Inside a network plug, this piece locks into the host's sprung tongue, holds a 90 N pull, and rises to let go. From the stop (y = 0, nose positive) and underside (z = 0): its tooth passes a close window in the 0.8 mm floor, from y = 2.46 to 5.2, and stands 0.40 to 0.75 proud, with a holding face up to 2.6 wide at y = 2.45 to 2.65; the host's tongue must ride over it from the nose side. Guide ribs at y = 1.7 and 6.1 and walls 11.95 apart steer it. Beneath lies a 6.4 mm wide strip, top at z = 1.2, split by a 3 mm gap, with 18° ramps from y = 4.1 that move back 3 mm. Two springs, 1.5 mm across, push down from z = 7.7 at x = ±4.15, y = 3.9, and are 5.2 long when fitted. Wires cross the middle, 4.6 wide, above z = 3.6. We use 200,000 a year.

The tooth sets the material: 90 N over its section of about 5 mm² at the floor is 18 MPa in shear, easy for cast zinc, which also forms the pockets and slopes in one shot. It is plated with copper and nickel.

A bridge spans the strip, with its top at z = 2.5. Lifted by 3 × tan 18° = 0.97, it stays just under the wires. A tower on each side leaves 5.1 for them and holds a spring in a pocket 3.2 deep.

The tooth is 0.65 proud, so that lift takes it 0.32 inside the underside. Its rear face is square, for holding; its nose narrows to 1.4 and slopes at 30°, so the host's tongue rides over it. Under the bridge, a recess 7.2 wide follows the ramps, with a rounded knee, so both prongs lift over an area.

The model, in CadQuery:

```python
"""Latch."""

from math import cos, radians, sin, tan
import cadquery as cq

WALL = 0.8
DRAFT = 1
BOSS_DRAFT = 1.5
TOOTH_Y, TOOTH_W, TOOTH_L, TOOTH_H, TOOTH_TIP, LEAD_IN = 2.5, 2.6, 2.6, 0.65, 1.4, 30
PLAY = 0.1
LATCH_W = 11.5
LATCH_Y0 = 1.8
LATCH_Y1 = 6
LATCH_TOP = 5.7
BRIDGE_TOP = 2.5
TOWER_W = 3.2
POCKET_D = 1.7
SPRING_X = (LATCH_W - TOWER_W) / 2
SPRING_Y = (LATCH_Y0 + LATCH_Y1) / 2
SLIDER_W = 6.4
SLIDER_T = 0.4
SLIDER_R = 1.6
RAMP = 18
RAMP_Y = 4.1
RAMP_L = 4
LATCH_Z = WALL + SLIDER_T

bridge = (
    cq.Workplane("XY", origin=(0, SPRING_Y, BRIDGE_TOP))
    .rect(LATCH_W, LATCH_Y1 - LATCH_Y0)
    .extrude(LATCH_Z - BRIDGE_TOP, taper=DRAFT)
)

# the face that the ramps slide on, under the springs; beside it, the full depth runs between the guides
bend = SLIDER_R * tan(radians(RAMP / 2))
cam = (
    cq.Workplane("YZ", origin=(0, RAMP_Y, LATCH_Z))
    .moveTo(-1, 0)
    .lineTo(-bend, 0)
    .tangentArcPoint((bend * cos(radians(RAMP)), bend * sin(radians(RAMP))), relative=False)
    .lineTo(RAMP_L, RAMP_L * tan(radians(RAMP)))
    .lineTo(RAMP_L, -1)
    .lineTo(-1, -1)
    .close()
    .extrude(SLIDER_W / 2 + 4 * PLAY, both=True)
)

towers = (
    cq.Workplane("XY", origin=(0, SPRING_Y, BRIDGE_TOP))
    .pushPoints([(-SPRING_X, 0), (SPRING_X, 0)])
    .rect(TOWER_W, LATCH_Y1 - LATCH_Y0)
    .extrude(LATCH_TOP - BRIDGE_TOP, taper=DRAFT)
)

latch = bridge.cut(cam).union(towers)

pocket_h = LATCH_TOP - BRIDGE_TOP
for x in (-SPRING_X, SPRING_X):
    pocket = cq.Solid.makeCone(
        POCKET_D / 2,
        POCKET_D / 2 + pocket_h * tan(radians(BOSS_DRAFT)),
        pocket_h,
        pnt=cq.Vector(x, SPRING_Y, BRIDGE_TOP),
        dir=cq.Vector(0, 0, 1),
    )
    latch = latch.cut(cq.Workplane(obj=pocket))

tooth = (
    cq.Workplane("XY", origin=(0, 0, LATCH_Z + 4 * PLAY))
    .polyline([
        (-TOOTH_W / 2, TOOTH_Y),
        (TOOTH_W / 2, TOOTH_Y),
        (TOOTH_TIP / 2, TOOTH_Y + TOOTH_L),
        (-TOOTH_TIP / 2, TOOTH_Y + TOOTH_L),
    ])
    .close()
    .extrude(-TOOTH_H - (LATCH_Z + 4 * PLAY), taper=DRAFT)
)

tip = TOOTH_Y + TOOTH_L
lead_in = (
    cq.Workplane("YZ")
    .polyline([(tip - TOOTH_H / tan(radians(LEAD_IN)), -TOOTH_H), (tip, -TOOTH_H), (tip, 0)])
    .close()
    .extrude(TOOTH_W, both=True)
)

result = latch.union(tooth).cut(lead_in)
```
